An adjustable strut has a stainless rod end at each end, and this part joins the two and sets the distance between their ball centres anywhere from 69.5 to 90.5 mm. Both rod ends have M5 × 0.8 shanks, one right-hand and one left-hand, whose tips lie 33 mm from the ball's centre and whose last 20 mm are threaded. A lock nut 4 mm high and 8 mm across flats jams against each end of the part. At least 5 mm of each shank must stay engaged. The load is up to 200 N, push or pull, and the part is turned by spanner after bakes at 200 °C. We need 900 a year.

The length is almost fixed by the two ends of the travel. At 69.5 mm between balls, a 35 mm sleeve starts 17.25 mm from each ball. The nut then ends at 13.25 mm, just on the thread, which starts at 13 mm. At 90.5 mm, each shank still has 5.25 mm engaged. One millimetre longer and the nut runs off its thread; one shorter and the engagement drops below 5 mm.

Hexagon bar of 304, 8 mm across flats, needs only sawing, facing, chamfering, drilling and tapping, and takes the same spanner as the nuts. The wall at the flats is 1.5 mm, and 200 N over 36 mm² is about 6 MPa.

The hole runs right through, so chips escape. Each end has 16.5 mm of full thread, as a shank enters by up to 15.75 mm. The corners are chamfered at 30 degrees. Stainless threads gall after baking, so the rod ends' shanks carry a dry film of molybdenum disulphide.

The model, in build123d:

```python
"""Sleeve. Turnbuckle: M5 right hand at z = 0, M5 left hand at the other end."""

from math import radians, tan
from build123d import *

THREAD = 5
HEX_AF = 8
HEX_CHAMFER = 30
SLEEVE_L = 35


def hexagon(length):
    """Hexagon bar with its corners chamfered at both ends."""
    drop = tan(radians(HEX_CHAMFER))
    with BuildPart() as bar:
        with BuildSketch():
            RegularPolygon(HEX_AF / 2, 6, major_radius=False)
        extrude(amount=length)
        with BuildSketch(Plane.XZ):
            Polygon((0, 0), (HEX_AF / 2, 0), (HEX_AF / 2 + 1, drop), (HEX_AF / 2 + 1, length - drop),
                    (HEX_AF / 2, length), (0, length), align=None)
        revolve(axis=Axis.Z, mode=Mode.INTERSECT)
    return bar.part


with BuildPart() as sleeve:
    add(hexagon(SLEEVE_L))
    Hole(THREAD / 2)

result = sleeve.part
```
